- Joins a 4 kW servo motor to the back of a robot's shoulder reducer and closes the grease space between them.
- Datum: the back face of the reducer's flange; sizes run toward the motor.
- Reducer: flange 325 mm across, spigot 284 mm and 15 mm long with a 2 mm O-ring round its middle, then a tail of 267 mm that ends at 22 mm. Sixteen M12 screws on a 304 mm circle come through its flange and reach 26 mm past the datum. They also clamp the reducer to the turret against 6.9 kN m.
- Motor: face at 80 mm, spigot 114.3 mm with a 1 mm O-ring at its root, four M12 screws on a 200 mm circle, 22 kg, 48 N m peak.
- Grease is pumped in from the motor's side through an M8 nipple.
- The first 50 mm from the datum lie in a well of 329 mm diameter.
- Yearly need: 150.

Two spigots must share one axis, or the motor's pinion runs out of true in the reducer. Turning gives that: both seats are bored in one chucking from a 6061-T6 billet. Aluminium keeps the weight behind the joint low, and the motor's 48 N m and 22 kg ask little of it.

The body is 324 mm across, so it passes into the well, and 80 mm long. Inside, a 284 mm seat 16 mm deep takes the reducer's spigot, and a 272 mm bore clears its tail. A 35 mm floor carries the motor.

The sixteen M12 threads are tapped 31 mm deep. The screws enter 26 mm, about two diameters, which aluminium needs for a screw tightened as class 8.8. The four motor threads are 25 mm deep and stay blind, so no grease leaks along them. The motor's bore starts with a 1.4 mm chamfer that squeezes the O-ring. One M8 hole through the floor takes the nipple.

The part in build123d (millimetres):

```python
"""Shoulder flange."""

import math
from typing import NamedTuple
from build123d import *

PITCH = {3: 0.5, 4: 0.7, 5: 0.8, 6: 1, 8: 1.25, 10: 1.5, 12: 1.75, 16: 2, 20: 2.5}
TAP_DRILL = {3: 2.5, 4: 3.3, 5: 4.2, 6: 5, 8: 6.8, 10: 8.5, 12: 10.2, 16: 14, 20: 17.5}
CLEARANCE = {3: 3.4, 4: 4.5, 5: 5.5, 6: 6.6, 8: 9, 10: 11, 12: 13.5, 16: 17.5, 20: 22}
SUNK_HEAD = 2.24  # of the thread's diameter
POINT = math.tan(math.radians(20))
LEAD_IN, SEAL_CHAMFER = 1, 1.4  # the larger one crushes a 1 mm O-ring by 18% at the root of a motor's spigot
UP, DOWN = (0, 0, 1), (0, 0, -1)


def polar(r, angle, about=(0, 0)):
    return (about[0] + r * math.cos(math.radians(angle)), about[1] + r * math.sin(math.radians(angle)))


def ring(d, count, z=0, first=0, frame=Pos()):
    """Points evenly spaced on a circle."""
    return [tuple((frame * Pos(*polar(d / 2, first + 360 * k / count), z)).position) for k in range(count)]


def outline(corners, z=0, facing=1):
    """A flat face through corners (x, y) or (x, y, radius), at height z, looking up or down."""
    edges, ends = [], []
    for k, corner in enumerate(corners):
        before, here, after = (Vector(c[0], c[1], z) for c in (corners[k - 1], corner, corners[(k + 1) % len(corners)]))
        if len(corner) == 2:
            ends.append((here, None, here))
            continue
        a, b = (before - here).normalized(), (after - here).normalized()
        half = math.acos(a.dot(b)) / 2
        reach = corner[2] / math.tan(half)
        ends.append((here + a * reach, here + (a + b).normalized() * corner[2] * (1 / math.sin(half) - 1), here + b * reach))
    for (start, middle, end), following in zip(ends, ends[1:] + ends[:1]):
        if middle is not None:
            edges.append(Edge.make_three_point_arc(start, middle, end))
        if (following[0] - end).length > 1e-6:
            edges.append(Edge.make_line(end, following[0]))
    face = Face(Wire(edges))
    return face if face.normal_at().Z * facing > 0 else -face


def oblong(x0, x1, y0, y1, r=0):
    return [(x, y, r) if r else (x, y) for x, y in ((x0, y0), (x1, y0), (x1, y1), (x0, y1))]


def half_section(corners):
    """Corners (r, z) as a face to revolve about Z."""
    return Plane.XZ * outline(corners)


def stepped(z, *steps, bore=False, edge=0.5):
    """The line (r, z) of a turned face, from z upward through steps (diameter, length); its outer corners are chamfered."""
    points, side = [], -1 if bore else 1
    for k, (d, length) in enumerate(steps):
        r = d / 2
        low = k == 0 or side * (d - steps[k - 1][0]) > 2 * edge
        high = k == len(steps) - 1 or side * (d - steps[k + 1][0]) > 2 * edge
        points += [(r - side * edge, z), (r, z + edge)] if low else [(r, z)]
        z += length
        points += [(r, z - edge), (r - side * edge, z)] if high else [(r, z)]
    return points


class Turned(NamedTuple):
    """A round piece: its outer line and its bore, both rising along Z."""
    outer: list
    inner: list = []

    def section(self):
        return half_section(self.outer + (self.inner[::-1] or [(0, self.outer[-1][1]), (0, self.outer[0][1])]))


class Cut(NamedTuple):
    """Like features, cut from the points "at" against the direction "out"."""
    kind: str  # drill, tap, ream, bore (a seat with a lead-in) or face
    at: list
    out: tuple
    d: float
    depth: float
    blind: bool = False
    seat: tuple = ()  # counterbore (diameter, depth) or countersink (diameter,)
    core: float = 0  # the hole or the air that is there before
    lead: float = LEAD_IN
    point: float = POINT

    @property
    def drilled(self):
        """Diameter and depth of the drill that goes first."""
        if self.kind == "tap":
            return TAP_DRILL[self.d], self.depth + 2.5 * PITCH[self.d] * self.blind
        if self.kind == "ream":
            return round(self.d - 0.25, 2), self.depth + 0.5 * self.blind
        return self.d, self.depth

    def places(self, lift=0):
        """Where the head of each screw bears, or a place so far above it."""
        sunk = self.seat[1] if len(self.seat) == 2 else 0
        return [Location(Plane(point, z_dir=self.out)) * Pos(0, 0, lift - sunk) for point in self.at]

    def tool(self):
        r, (pilot, deep) = self.d / 2, self.drilled
        mouth = [(r, 0)]
        if self.kind == "bore":
            mouth = [(r + self.lead, 0), (r, -self.lead)]
        if len(self.seat) == 1:
            mouth = [(self.seat[0] / 2, 0), (r, r - self.seat[0] / 2)]
        if len(self.seat) == 2:
            mouth = [(self.seat[0] / 2, 0), (self.seat[0] / 2, -self.seat[1]), (r, -self.seat[1])]
        floor = [(pilot / 2, -self.depth), (pilot / 2, -deep)] if deep > self.depth else []
        tip = deep + self.point * pilot / 2 * self.blind
        return Solid.revolve(half_section([(0, 0), *mouth, (r, -self.depth), *floor, (0, -tip)]), 360, Axis.Z)


class Flat(NamedTuple):
    """An oblong pad, milled down by depth: "at" is its middle after the cut, its length lies along "along"."""
    at: tuple
    out: tuple
    along: tuple
    length: float
    width: float
    depth: float
    r: float = 0  # of the corners, where the cutter can't run out


def tapped(at, out, d, depth, blind=True):
    return Cut("tap", at, out, d, depth, blind)


def clear(at, out, bolt, depth, seat=()):
    return Cut("drill", at, out, CLEARANCE[bolt], depth, seat=seat)


def sunk(at, out, bolt, depth):
    return clear(at, out, bolt, depth, (round(SUNK_HEAD * bolt, 2),))


def machine(*features):
    """Takes the features out of the piece that is being built."""
    for f in features:
        if isinstance(f, Flat):
            extrude(Plane(f.at, f.along, f.out) * outline(oblong(-f.length / 2, f.length / 2, -f.width / 2, f.width / 2, f.r)), f.depth, mode=Mode.SUBTRACT)
        else:
            with Locations(*[Location(Plane(point, z_dir=f.out)) for point in f.at]):
                add(f.tool(), mode=Mode.SUBTRACT)


class Motor(NamedTuple):
    """An AC servo with brake and encoder. The flange's face is z = 0, the shaft points to +z, the sockets to +x."""
    name: str
    flange: float
    corners: float
    flange_t: float
    pcd: float
    bolt: int
    spigot: float
    size: float
    bevel: float
    stator_l: float
    brake_l: float
    encoder_d: float
    encoder_l: float
    shaft: float
    shaft_l: float
    key: tuple  # width, height over the shaft
    end_screw: int
    socket: int  # the power socket's thread
    kg: float

    def holes(self, z=0, frame=Pos()):
        return ring(self.pcd, 4, z, 45, frame)


class Reducer(NamedTuple):
    """A two-stage cycloidal reducer. The back of the case's flange is z = 0, the output points to +z."""
    name: str
    flange: float
    flange_t: float
    pcd: float
    bolts: int
    bolt: int
    spigot: float
    spigot_l: float
    tail: float
    front: float
    out: float
    out_d: float
    out_pcd: float
    out_bolts: int
    out_bolt: int
    out_thread: float
    sleeve: float
    dowel: int
    kg: float
    hollow: float = 0

    def case_holes(self, z=0, frame=Pos()):
        return ring(self.pcd, self.bolts, z, 180 / self.bolts, frame)

    def out_holes(self, z=0, frame=Pos()):
        return ring(self.out_pcd, self.out_bolts, z, 0, frame)

    def case_pin(self, z=0, frame=Pos()):
        return ring(self.pcd, 1, z, 0, frame)

    def out_pin(self, z=0, frame=Pos()):
        return ring(self.out_pcd, 1, z, 180 / self.out_bolts, frame)

    def outlet(self, z=0, frame=Pos()):
        """Grease comes in on the motor's side, passes discs and bearings, and leaves by this M8 port in the carrier."""
        return ring(2 * self.hollow, 1, z, 45, frame)


WAIST_MOTOR = Motor("AC servo motor 3 kW 2000 rpm 220 V, shaft seal, 24 V brake, thermal protector, 23-bit absolute encoder", 180, 228, 18, 200, 12, 114.3, 150, 32, 185, 60, 110, 45, 35, 60, (10, 3), 8, 40, 18)
SHOULDER_MOTOR = WAIST_MOTOR._replace(name="AC servo motor 4 kW 2000 rpm 220 V, shaft seal, 24 V brake, thermal protector, 23-bit absolute encoder", stator_l=255, encoder_l=30, kg=22)
SHOULDER_REDUCER = Reducer("cycloidal reducer RV-320E class 171:1, 3136 N m", 325, 25, 304, 16, 12, 284, 15, 22, 78, 90, 240, 170, 12, 16, 30, 50, 8, 42)


def turned(section, *features):
    """A piece from the lathe, with the holes that are drilled in it afterwards."""
    with BuildPart() as piece:
        revolve(section.section(), Axis.Z)
        machine(*features)
    return piece.part


def motor_bore(z, *steps, edge=0.5):
    """A flange's bore, which begins with the chamfer for the motor's O-ring."""
    r = steps[0][0] / 2
    return [(r + SEAL_CHAMFER, z), (r, z + SEAL_CHAMFER), *stepped(z, *steps, bore=True, edge=edge)[2:]]


SHOULDER_MOTOR_FACE, SHOULDER_FLOOR = -80, 35
SHOULDER_FLANGE = Turned(stepped(SHOULDER_MOTOR_FACE, (SHOULDER_REDUCER.flange - 1, -SHOULDER_MOTOR_FACE), edge=LEAD_IN),
                         motor_bore(SHOULDER_MOTOR_FACE, (SHOULDER_MOTOR.spigot, SHOULDER_FLOOR), (272, -SHOULDER_MOTOR_FACE - SHOULDER_FLOOR - 16), (SHOULDER_REDUCER.spigot, 16), edge=LEAD_IN))
SHOULDER_FLANGE_THREADS = tapped(SHOULDER_REDUCER.case_holes(), UP, SHOULDER_REDUCER.bolt, 31)
SHOULDER_MOTOR_THREADS = tapped(SHOULDER_MOTOR.holes(SHOULDER_MOTOR_FACE), DOWN, SHOULDER_MOTOR.bolt, 25)
SHOULDER_GREASE = tapped([(0, -118, SHOULDER_MOTOR_FACE)], DOWN, 8, SHOULDER_FLOOR, False)

result = turned(SHOULDER_FLANGE, SHOULDER_FLANGE_THREADS, SHOULDER_MOTOR_THREADS, SHOULDER_GREASE)
```
